Inside a small wheel unit, a bevel gear is fitted through a large bore in the side of the housing. This part closes that bore and carries the axle's outer bearing.

Measured outward from the housing's side face, on the axle's line:

- Housing bore 54 mm; four M4 threads on a 32 mm radius, at 45°. The face reaches 38 mm from the axis.
- Bearing 6804, 20 × 32 × 7 mm, sealed, from 3 mm inside the face to 4 mm outside it. The cap must keep it from moving outward.
- A turning bush, 24 mm across, starts 4.2 mm out and passes through the cap.
- A wheel turns 8 mm out from the face.
- Radial load on the bearing: up to 3,500 N.
- 120 a year.

With the wheel only 8 mm from the housing, the cap has to be thin and nothing may stand out of it. It is turned from 6061-T6 aluminium, with a 6 mm flange. The four M4 heads are countersunk flush, so 2 mm stays free to the wheel.

A spigot 53.96 mm across enters the housing's bore by 3 mm and takes the load off the screws. Behind its chamfer 2.5 mm bear fully, with 3,500 / (2.5 × 54) = 26 N/mm², which is light for this alloy.

The bearing seat runs through spigot and flange, 7 mm long and 0.01 mm under the bearing's 32 mm, for a light press. Seat and spigot are turned about the same axis, so the axle stays true to the housing. A 2 mm lip with a 29 mm hole holds the outer ring and clears the turning bush by 2.5 mm all round. The flange is 76 mm across, the most that the housing's face allows.

CAD program (FreeCAD, mm):

```python
"""Axle cap."""

import math
import FreeCAD as App
import Part
from FreeCAD import Vector

Z = Vector(0, 0, 1)
CLEAR = {3: 3.4, 4: 4.5, 5: 5.5, 6: 6.6, 8: 9, 10: 11}
TIGHT = 0.005  # of a ball bearing's seat, on the radius
CASE_BORE = 54
CAP_SCREW_R = 32
AXLE_SEAT_R = 16 - TIGHT


def polar(r, angle, z=0):
    """The point r out at that bearing."""
    a = math.radians(angle)
    return Vector(r * math.cos(a), r * math.sin(a), z)


def circle_of(r, count, z=0, start=0):
    return [polar(r, start + 360 * k / count, z) for k in range(count)]


def broken(profile):
    """A lathe profile of (radius, z) corners; a third number chamfers that corner."""
    corners = []
    for before, here, after in zip(profile[-1:] + profile, profile, profile[1:] + profile[:1]):
        at = Vector(here[0], 0, here[1])
        if len(here) > 2:
            for p in (before, after):
                corners.append(at + (Vector(p[0], 0, p[1]) - at).normalize() * here[2])
        else:
            corners.append(at)
    return corners


def turned(profile):
    points = broken(profile)
    face = Part.Face(Part.makePolygon(points + points[:1]))
    return face.revolve(Vector(0, 0, 0), Z, 360)


def countersink(shape, points, along, m, depth):
    wide, r = 1.12 * m, CLEAR[m] / 2
    sink = wide - r
    for p in points:
        head = Part.makeCone(wide, r, sink, p, along)
        shank = Part.makeCylinder(r, depth - sink, p + along * sink, along)
        shape = shape.cut(head.fuse(shank))
    return shape


AXLE_CAP = [(AXLE_SEAT_R, -3, 0.4), (CASE_BORE / 2 - 0.02, -3, 0.5), (CASE_BORE / 2 - 0.02, 0), (38, 0), (38, 6, 0.5), (14.5, 6), (14.5, 4), (AXLE_SEAT_R, 4)]

cap = turned(AXLE_CAP)
cap = countersink(cap, circle_of(CAP_SCREW_R, 4, 6, 45), -Z, 4, 6)

result = cap
Part.show(result)
```
